- Forms the room in which a robot mower's blades turn, and covers its underside.
- Datum: the ground under the cutter's axis; x forward.
- Blades turn in a 180 mm circle, 20 to 60 mm up. At the top setting the blade disc reaches 67.2 mm, and its hub runs on up into the motor cup.
- The cutter's motor cup, 60 mm across, moves 40 mm up and down on the axis.
- The chassis floor is 74 mm up from x = -102 to 98, with screw holes at x = 86, 33 mm to each side. Behind x = -116 it is 48 mm up, with holes at x = -236, 56 mm to each side.
- A battery cover hangs to 40.7 mm, from x = -229 to -145.
- A switch lever at x = -238, 33 mm left, is reached from behind.
- Two side guards rest on top, 38 mm up, with screws at x = -16, 56 and 119, at 111, 97 and 65 mm to each side.
- A caster sweeps 51 mm round x = 169.
- Stones, wet clippings. 30,000 a year.

Blade clearance and chassis floor leave little height, so the recess is fitted between them. Its roof is 71 mm up, 3.8 mm over the disc's highest point. With a 2.5 mm wall it ends 0.5 mm under the chassis.

The recess is 210 mm across at its mouth and 186 mm at the roof. That slope releases from the mould, and still leaves 6.5 mm beside the blade tips at the top setting. A 63 mm hole lets the motor cup through. A second hole, 43 mm across, opens the roof at x = 4, 68 mm to the left; there the chassis floor closes the room.

PP-GF30 takes stones and wet grass without swelling. The plate round the recess is 3 mm thick, with its top at 38 mm, where the guards are screwed on. That clears the battery cover by 2.7 mm.

Two hollow posts at the rear reach up to the chassis, and two low ones stand on the recess's roof. A notch opens to the rear for the switch, and two small holes drain the back. In front two prongs pass the caster, 57 mm from the centre line.

The part in build123d (millimetres):

```python
"""Deck. The origin is on the ground, 128 mm behind the cutter's axis."""

import math
from build123d import *

DRAFT, RIB_DRAFT = 1.0, 0.6
WALL, THIN = 3.0, 2.5
THIN_COVE = 1.2
BOSS_D = 8.0
CLEAR_D = 3.9
REAR_FLOOR_Z = 48
MID_FLOOR_Z = 74
POWER_SWITCH = (-110, 33)
CUTTER = (128, 0)
DECK = [(-127, 0, 0), (-127, 68, 16), (130, 125, 160), (205, 101, 60), (236, 78, 50), (283, 72, 6), (292, 57, 2), (236, 57, 2), (236, 0, 0)]
DECK_Z, DECK_RIM_Z, DISH_R, DISH_ROOF_Z, CHANNEL_X, CHANNEL_HALF, DECK_POCKET, DECK_POCKET_R = 35, 45, (105, 93), 71, 231, 52, (132, 68), 21.5
DECK_REAR_SCREWS, DECK_FRONT_SCREWS, DECK_DRAINS = [(-108, 56), (-108, -56)], [(214, 33), (214, -33)], [(-106, 0), (-89, 0)]
GUARD_SCREWS = [(112, 111), (184, 97), (247, 65)]
CUP_R = 30


def pair(places):
    """Each place and its twin on the other side of the centre line."""
    return [(p[0], side * p[1], *p[2:]) for p in places for side in (1, -1)]


def whole(half):
    """A symmetric outline from its left half; an end on the centre line without a radius is no corner."""
    half = [p for p in half if p[1] or p[2]]
    return half + [(x, -y, r) for x, y, r in reversed(half) if y]


def rectangle(x0, x1, y0, y1, r=0):
    return [(x0, y0, r), (x1, y0, r), (x1, y1, r), (x0, y1, r)]


def moved_in(corners, inset):
    """Corners (x, y, radius), anticlockwise, of the outline that lies inset further in."""
    corners = [(*c, 0)[:3] for c in corners]
    if sum(a[0] * b[1] - a[1] * b[0] for a, b in zip(corners, corners[1:] + corners[:1])) < 0:
        corners = corners[::-1]
    points, out = [Vector(x, y) for x, y, _ in corners], []
    for k, (p, (_, _, r)) in enumerate(zip(points, corners)):
        a, b = (p - points[k - 1]).normalized(), (points[(k + 1) % len(points)] - p).normalized()
        p = p + Vector(-a.Y - b.Y, a.X + b.X) * (inset / (1 + a.dot(b)))
        out.append((p.X, p.Y, max(r - inset * math.copysign(1, a.cross(b).Z), 0) if r else 0))
    return out


def outline(corners, inset=0.0):
    """The face inside rounded corners."""
    corners = moved_in(corners, inset)
    points, bends, edges = [Vector(x, y) for x, y, _ in corners], [], []
    for k, (p, (_, _, r)) in enumerate(zip(points, corners)):
        a, b = (p - points[k - 1]).normalized(), (points[(k + 1) % len(points)] - p).normalized()
        half_turn = math.radians(a.get_angle(b)) / 2
        run = r * math.tan(half_turn)
        bends.append((p - a * run, p + (b - a).normalized() * (r / math.cos(half_turn) - r), p + b * run) if run else (p, p, p))
    for (a, mid, b), following in zip(bends, bends[1:] + bends[:1]):
        if a != b:
            edges.append(Edge.make_three_point_arc(a, mid, b))
        edges.append(Edge.make_line(b, following[0]))
    return Face(Wire(edges))


def lean(height, draft=DRAFT):
    return abs(height) * math.tan(math.radians(draft))


def prism(corners, z0, z1, draft=DRAFT, inset=0.0):
    """An outline at z0, drawn up or down to z1 and narrowing by its draft."""
    face = outline(corners if z1 > z0 else [(c[0], -c[1], *c[2:]) for c in corners], inset)
    solid = Solid.extrude_taper(face, (0, 0, abs(z1 - z0)), draft) if draft else Solid.extrude(face, (0, 0, abs(z1 - z0)))
    return solid.moved(Location((0, 0, z0), (0 if z1 > z0 else 180, 0, 0)))


def across(corners, y0, y1, inset=0.0):
    """A side view (x, z, radius) drawn across from y0 to y1."""
    return Solid.extrude((Plane.XZ * outline(corners, inset)).moved(Location((0, y0, 0))), (0, y1 - y0, 0))


def turned(corners, centre=(0, 0), inset=0.0):
    """A half section (r, z, radius) turned about an upright axis."""
    return Solid.revolve(Plane.XZ * outline(corners, inset), 360, Axis.Z).moved(Location((*centre, 0)))


def pins(places, d, z0, z1, draft=RIB_DRAFT):
    """Round bosses or holes, d across at z0 and narrowing toward z1."""
    planes = [Plane((p[0], p[1], z0), z_dir=(0, 0, z1 - z0)) for p in places]
    if not draft:
        return [Solid.make_cylinder(d / 2, abs(z1 - z0), plane) for plane in planes]
    return [Solid.make_cone(d / 2, d / 2 - lean(z1 - z0, draft), abs(z1 - z0), plane) for plane in planes]


def posts(places, d, root, tip):
    """Bosses that are d across at their tips."""
    return pins(places, d + 2 * lean(tip - root, RIB_DRAFT), root, tip)


def bores(places, d, z0, z1):
    return pins(places, d, z0, z1, 0)


def sharp_edges(shape, sense, low=-math.inf, high=math.inf):
    """The inside (-1) or outside (1) corners of a shape that lie between two heights."""
    sides, edges = {}, []
    for face in shape.faces():
        for edge in face.edges():
            sides.setdefault(edge, []).append(face)
    for edge, faces in sides.items():
        if all(low - 0.01 < end.Z < high + 0.01 for end in edge.vertices()):
            a, b = (face.normal_at(edge @ 0.5) for face in (faces[0], faces[-1]))
            if sense * a.cross(b).dot(edge % 0.5) > 0.2:
                edges.append(edge)
    return edges


def dish(grow=0.0):
    """The recess that the disc runs in, with its channel to the caster."""
    (mouth, top), roof = DISH_R, DISH_ROOF_Z + grow
    return turned([(0, DECK_Z), (mouth + grow * 1.06, DECK_Z), (top + grow * 0.7, roof, 4 + grow), (0, roof)], CUTTER).fuse(
        prism(rectangle(CUTTER[0], CHANNEL_X, -CHANNEL_HALF, CHANNEL_HALF, 4), DECK_Z, roof, 5, -grow))


top, (x, y) = DECK_Z + WALL, POWER_SWITCH
with BuildPart() as deck:
    add(prism(whole(DECK), DECK_Z, DECK_RIM_Z))
    add([prism(whole(DECK), DECK_RIM_Z, top, inset=THIN), across([(0, DECK_RIM_Z + 1), (20, top), (320, top), (320, DECK_RIM_Z + 1)], -140, 140)], mode=Mode.SUBTRACT)
    add([dish(THIN), *posts(DECK_REAR_SCREWS, 12, top, REAR_FLOOR_Z)])
    fillet(sharp_edges(deck.part, -1, top), THIN_COVE)
    add(posts(DECK_FRONT_SCREWS, BOSS_D, DISH_ROOF_Z + 1, MID_FLOOR_Z))
    add([dish(), *pins([CUTTER], 2 * CUP_R + 3, DISH_ROOF_Z, MID_FLOOR_Z, DRAFT), *pins([DECK_POCKET], 2 * DECK_POCKET_R, DISH_ROOF_Z, MID_FLOOR_Z, DRAFT), prism(rectangle(-140, x + 9, y - 11, y + 11, 10), DECK_RIM_Z + 1, DECK_Z),
         *pins(DECK_REAR_SCREWS, 7.4, DECK_Z, REAR_FLOOR_Z - WALL), *bores(DECK_REAR_SCREWS, CLEAR_D, REAR_FLOOR_Z - WALL, REAR_FLOOR_Z),
         *bores(DECK_FRONT_SCREWS, CLEAR_D, DISH_ROOF_Z, MID_FLOOR_Z), *bores(pair(GUARD_SCREWS) + DECK_DRAINS, CLEAR_D, DECK_Z, top)], mode=Mode.SUBTRACT)

result = deck.part
```
